- Beds the round glass of an induction hob in a sheet-metal deck and keeps spilled oil and soup out of the electronics below.
- Datum: the hob's axis and the deck's upper face.
- Glass: 284 mm across, 4 mm thick, its upper face 1.5 mm above the deck.
- Deck: 1 mm sheet with a 290 mm hole.
- Below it, a steel ledge with its upper face 3.5 mm under the datum, open inside 266 mm.
- Two brackets stand on the deck from 149 mm off the axis.
- Load: a full wok, about 25 N, sometimes set down hard.
- The glass may reach 280 °C in the middle before a cut-out acts; its edge stays cooler.
- The deck is wiped several times a day.

Glass on bare steel would chip, and a gap round it would leak. One moulded silicone ring does both jobs: it is soft, and it stands the heat at the glass's edge. It has the exact size of its gap, with no squeeze, so laid in dry it would leak. Neutral-curing silicone adhesive therefore bonds it all round to the ledge, the deck and the glass.

The section is an L with a lip. Its foot is 1 mm thick, which fills the height between ledge and glass: 3.5 + 1.5 − 4 = 1 mm. It reaches in to a radius of 134 mm, so the glass rests on a band 8 mm wide. A full wok presses on it with only 25 N / 6,900 mm² = 0.004 MPa.

The upright part is 3 mm thick and fills the gap between the glass and the deck's hole.

On top, a lip covers the hole's cut edge by 1.5 mm. It is 0.6 mm high at its rim and slopes up to the glass, so a cloth runs over it. At a radius of 146.5 mm it ends short of the brackets.

CAD program (FreeCAD, mm):

```python
"""Hob rim."""

import FreeCAD as App
import Part
from FreeCAD import Vector

HOB_D, HOB_HOLE, HOB_PROUD = 293, 290, 1.5
GLASS_D, GLASS_T = 284, 4
BED_T = 1
LEDGE_BORE = 266
LEDGE_DEPTH = GLASS_T + BED_T - HOB_PROUD

glass, bed = GLASS_D / 2, -LEDGE_DEPTH + BED_T
points = [(LEDGE_BORE / 2 + 1, -LEDGE_DEPTH), (HOB_HOLE / 2, -LEDGE_DEPTH), (HOB_HOLE / 2, 0), (HOB_D / 2, 0), (HOB_D / 2, 0.6), (HOB_HOLE / 2 - 1, HOB_PROUD),
          (glass, HOB_PROUD), (glass, bed), (LEDGE_BORE / 2 + 1, bed)]
profile = Part.Face(Part.makePolygon([Vector(x, 0, z) for x, z in points + points[:1]]))
rim = profile.revolve(Vector(0, 0, 0), Vector(0, 0, 1), 360)

result = rim
Part.show(result)
```
